A magnetic compass sensor needs a dry housing on top of a pressure hull that dives to 100 m (1.0 MPa). Heights are from the hull's crown, at the housing's centre; the hull is 300 mm across.

The sensor is 50 mm across and 16 high. Its two feet, 4 mm thick and 62 mm apart, take M3×8 screws with 3 mm heads. Its lead goes down through a 14 mm hole in the hull, and hull and housing share their air.

A lid 130 mm across closes the top. Its plate is 8 mm thick and held by six M5×16 screws on a 108 mm circle. An O-ring in its face covers 85 to 93 mm. A loose spigot, 79 mm across, dips 3 mm below the joint, and a 70 mm hollow rises 10 mm above it. The joint to the hull is permanent. Ten a year, in salt water.

Steel would pull the compass off, so this is 6061-T6, which also welds to an aluminium hull. It is turned to 130 mm, then milled underneath to the hull's 150 mm radius. The top face is finished after welding, since heat would spoil it for the O-ring.

The 80 mm bore takes the feet and the lid's spigot. The floor lies 5 mm above the crown and the face 16 mm. Screw heads then reach 12 mm, just under the spigot at 13, and the sensor's top at 21 mm keeps 5 mm of air in the lid.

The two M3 holes lie across the hull, where its curve makes the floor 8.2 mm thick. Along the crown it is only 5, and their 6.5 mm drillings would break through. The six M5 holes start from the same line, and so miss the thinnest places and keep over 5 mm of metal below them.

The model, in CadQuery:

```python
"""Turret. z up from the hull's crown."""

from math import sqrt
import cadquery as cq

EDGE = 0.5  # broken edges and lead-ins
PITCH = {3: 0.5, 4: 0.7, 5: 0.8, 6: 1.0, 8: 1.25}
HULL_D = 300
HULL_R = HULL_D / 2
TURRET_D = 130
TURRET_TOP = 16
TURRET_BORE, TURRET_FLOOR, TURRET_WAY = 80, 5, 14
TURRET_SKIRT = HULL_R - sqrt(HULL_R**2 - (TURRET_D / 2) ** 2)
LID_THREAD_L = 10
COMPASS_PITCH = 62
COMPASS_THREAD_L = 5
CAN_PCD = 108
CAN_SCREWS = 6


def tapped(body, z, pcd, count, size, depth):
    """A circle of blind threads; each tap drill goes three pitches deeper."""
    plane = cq.Workplane("XY", origin=(0, 0, z))
    return (
        body.copyWorkplane(plane)
        .polarArray(pcd / 2, 0, 360, count)
        .hole(size, depth)
        .copyWorkplane(plane)
        .polarArray(pcd / 2, 0, 360, count)
        .hole(size - PITCH[size], depth + 3 * PITCH[size])
    )


hull = (
    cq.Workplane("XZ", origin=(0, TURRET_D, -HULL_R))
    .circle(HULL_R)
    .extrude(2 * TURRET_D)
)

turret = (
    cq.Workplane("XY", origin=(0, 0, -TURRET_SKIRT))
    .circle(TURRET_D / 2)
    .circle(TURRET_WAY / 2)
    .extrude(TURRET_SKIRT + TURRET_TOP)
    .copyWorkplane(cq.Workplane("XY", origin=(0, 0, TURRET_TOP)))
    .center(0, 0)
    .hole(TURRET_BORE, TURRET_TOP - TURRET_FLOOR)
    .faces(">Z")
    .edges()
    .chamfer(EDGE)
    .cut(hull)
)
turret = tapped(turret, TURRET_TOP, CAN_PCD, CAN_SCREWS, 5, LID_THREAD_L)
turret = tapped(turret, TURRET_FLOOR, COMPASS_PITCH, 2, 3, COMPASS_THREAD_L)

result = turret
```
